Twenty LEDs on a board must appear as crisp dots on a black front panel whose face is 17.7 mm ahead of the board; the panel is 2 mm thick. Taking x from the first column of lamps and v from the pattern's axis, 3.4 mm holes lie at x 0, 6.4, 12.8 and 19.2, v ±11.2; at 25.6, ±8.6; 32, ±6; 38.4, ±3.4; and at 44.8, 51.2, 57.6 and 64, v 0. Two 2.4 mm holes lie at −6.4, ±6.4. The panel's light baffles, 1.3 mm thick, reach to 1.3 mm from the board along v 0 from x −10.7 to 41.6, at x −3.2 and 22.4 from v ±4 to ±14, and at x 41.6 from v −8 to 8. The LEDs are about 1 mm high. Make 4,000 a year, to be fitted without tools.

One moulding in frosted polycarbonate replaces twenty loose pins. Each pin runs from 1.3 mm above the board, clear of its LED, to flush with the panel's face. The pins taper by 0.5° toward the face, where they are 3 and 2 mm across and have 0.2 mm of play a side.

A web 1.8 mm thick joins them, close to the board. It would also carry light from one group to the next, so slots 1.5 mm wide let the 1.3 mm baffles through. The slots leave necks of about 3 mm or more, which hold the web together and let the melt pass.

Five posts of 2.2 mm reach from the back of the panel to the board. They trap the guide as the board is screwed on, so it needs no fastener, and no load comes on the LEDs.

The part in CadQuery (millimetres):

```python
"""Path light guide. The first column of lamps is at x = -63.3, the pattern's axis at v = 0;
z = 0 is the panel's face, and the board lies toward -z."""

from math import radians, tan
import cadquery as cq

WALL, DRAFT, PIN_DRAFT, RIB = 2, 1, 0.5, 1.3
PLAY = 0.2  # by which a slot is wider and longer than its baffle
PCB_Z = -17.7  # face of the board
DOT_X, DOT_PITCH, DOT_V, DOT_FALL = -63.3, 6.4, 11.2, 2.6
BRANCH = [(DOT_X + i * DOT_PITCH, DOT_V - DOT_FALL * max(i - 3, 0)) for i in range(7)]
TRUNK = [(DOT_X + i * DOT_PITCH, 0) for i in range(7, 11)]
CHOICE = [(DOT_X - DOT_PITCH, s * 6.4) for s in (1, -1)]
PATH_DOTS = {3: [(x, s * v) for s in (1, -1) for x, v in BRANCH] + TRUNK, 2: CHOICE}  # by diameter
FOOT_Z, WEB_Z, WEB_T, POST_D = PCB_Z + 1.3, PCB_Z + 3.3, 1.8, 2.2
CHOICE_END, INPUT_END, FEED_END = (DOT_X + i * DOT_PITCH for i in (-0.5, 3.5, 6.5))
PATH_BAFFLES = [(-74, 0, FEED_END, 0), (FEED_END, -8, FEED_END, 8), *[(x, s * 4, x, s * 14) for x in (CHOICE_END, INPUT_END) for s in (-1, 1)]]
PATH_WEB, PATH_POSTS = [(-73, -13.7, -16, 13.7), (-24, -5, 4, 5)], [(-58, 5), (-58, -5), (-27, 10), (-27, -10), (-2.5, 3.3)]


def drafted(d, h, draft):
    return cq.Solid.makeCone(d / 2, d / 2 - h * tan(radians(draft)), h)


dots = PATH_DOTS
web = PATH_WEB
posts = PATH_POSTS
baffles = PATH_BAFFLES

root = WEB_Z + WEB_T
pins = [(d, places, 0, FOOT_Z) for d, places in dots.items()] + [(POST_D, posts, -WALL, PCB_Z)]

guide = cq.Workplane("XY")
for x0, v0, x1, v1 in web:
    guide = guide.union(
        cq.Workplane("XY", origin=(x0, v0, WEB_Z)).rect(x1 - x0, v1 - v0, centered=False).extrude(WEB_T)
    )
guide = guide.edges("|Z").fillet(1)
for x0, v0, x1, v1 in baffles:
    guide = guide.cut(
        cq.Workplane("XY", origin=((x0 + x1) / 2, (v0 + v1) / 2, WEB_Z))
        .rect((abs(x1 - x0) or RIB) + PLAY, (abs(v1 - v0) or RIB) + PLAY)
        .extrude(WEB_T)
    )

for d, places, tip, foot in pins:
    pin = cq.Solid.makeCone(d / 2 + (tip - root) * tan(radians(PIN_DRAFT)), d / 2, tip - root)
    stub = drafted(d, WEB_Z - foot, -DRAFT)
    for z, cone in ((root, pin), (foot, stub)):
        guide = guide.union(
            cq.Workplane("XY", origin=(0, 0, z))
            .pushPoints(places)
            .eachpoint(lambda loc: cone.moved(loc))
        )

result = guide
```
